On our extractor the motor stands on a round polypropylene seat, with its switch box on one side, 5 mm above the seat. That plastic burns, so we want a face that doesn't on the seat beneath the box.

Measure from the motor's axis. The box is 102 mm wide, and the area to cover runs from 85 to 110 mm out, over that full width. The motor's foot reaches 66 mm, and the seat is flat to 145 mm. Two bosses in the seat, 102 mm out and 54 degrees either side of the box's centreline, take 3.5 mm tapping screws. They are clear of the box, so a screwdriver reaches them. There is no load beyond a knock. Quantity: 4,000 a year.

A face that can't burn, in a 5 mm gap, means thin metal. The cover is a flat plate of 1.2 mm DC01 steel, laser cut and powder coated. It has no bends, so it needs no tool, and it leaves 3.8 mm of air under the box.

Since it sits round a motor, it is a sector of a ring, from 82 to 122 mm radius and 65 degrees to either side. At the box's edges, 51 mm from the centreline, it still reaches from 64 to 111 mm out, so the whole area is covered. The inner edge clears the motor's foot by 16 mm, and the outer edge stays on the flat of the seat.

The sector extends beyond the box to reach the two bosses, with 4 mm holes for the 3.5 mm screws. The corners are rounded to 15 mm, so none is left to catch a sleeve.

The part in OpenSCAD (millimetres):

```openscad
// Seat cover, its underside at z = 0. The motor's axis is at x = FAN_X, y = 0, and the switch box lies towards -X.

$fn = 96;
eps = 0.01;

FAN_X = -170;
// plate on the seat, under the switch box
COVER_R = [82, 122];
COVER_ANGLE = 65;
COVER_SCREWS = 54;
SHEET = 1.2;
CORNER_R = 15;
HOLE_D = 4;

function polar(r, angle, x = 0) = [x + r * cos(angle), r * sin(angle)];

COVER_HOLES = [for (s = [-1, 1])
    polar((COVER_R[0] + COVER_R[1]) / 2, 180 + s * COVER_SCREWS, FAN_X)];

inner = [for (a = [-COVER_ANGLE : 1 : COVER_ANGLE]) polar(COVER_R[0], 180 + a, FAN_X)];
outer = [for (a = [COVER_ANGLE : -1 : -COVER_ANGLE]) polar(COVER_R[1], 180 + a, FAN_X)];

difference() {
    linear_extrude(SHEET)
        offset(r = CORNER_R)
            offset(delta = -CORNER_R)
                polygon(concat(inner, outer));

    for (p = COVER_HOLES)
        translate([p[0], p[1], -eps])
            cylinder(d = HOLE_D, h = SHEET + 2 * eps);
}
```
